Design the loose ring that seals and grips a water tube in a compression joint. The tube is 9.53 mm outside.

The ring sits round the tube between two facing hollow cones, one in the valve's outlet and one in the nut. Each is 11.8 mm at its mouth and narrows at 30 degrees to the axis, down to 9.7 mm. With the outlet's mouth as datum, the nut's mouth is 3.5 mm away when finger tight. A spanner then brings it up to 2.1 mm closer, without turning the ring on purpose. Between the mouths the nut's bore is 13.2 mm.

The fitter drops the ring on by hand, in poor light, and may not look which way round it goes. It touches drinking water at up to 71 °C and 8.6 bar, so lead is limited to 0.25%. One per valve, 500,000 a year.

The ring has to yield onto the tube, so it is soft, lead-free C260 brass, left bare. It is turned, bored and parted from brass tube.

Both ends are alike, so it cannot go on the wrong way round. The bore is 9.7 mm, 0.17 mm over the tube, which lets it slide on by hand.

The outside tapers from 11.7 mm in the middle to 10.2 mm at the ends, about 15 degrees to the axis. The seats are steeper at 30 degrees, so they touch the end edges first. The wall there is only 0.25 mm, and the nut's thrust folds it inward onto the tube, where it grips and seals. The middle is 1 mm thick and resists collapse.

A 10.2 mm end enters each cone by 1.4 mm, so a length of 6.3 mm spans the 3.5 mm between the mouths. A 0.7 mm land separates the two tapers.

The part in OpenSCAD (millimetres):

```openscad
// Ferrule, along Z. Z = 0 is its end in the outlet, 1.4 mm inside the outlet's mouth when finger tight; +Z points to the nut's cone.

$fn = 96;

tube_bore = 9.7;
ferrule_d = 11.7;
ferrule_end = 10.2;
ferrule_l = 6.3;
ferrule_land = 0.7;
ferrule_cone = (ferrule_l - ferrule_land) / 2;
ferrule = [
    [0, ferrule_end],
    [ferrule_cone, ferrule_d],
    [ferrule_l - ferrule_cone, ferrule_d],
    [ferrule_l, ferrule_end]
];

rotate_extrude()
    polygon([
        [tube_bore / 2, 0],
        for (p = ferrule) [p[1] / 2, p[0]],
        [tube_bore / 2, ferrule_l]
    ]);
```
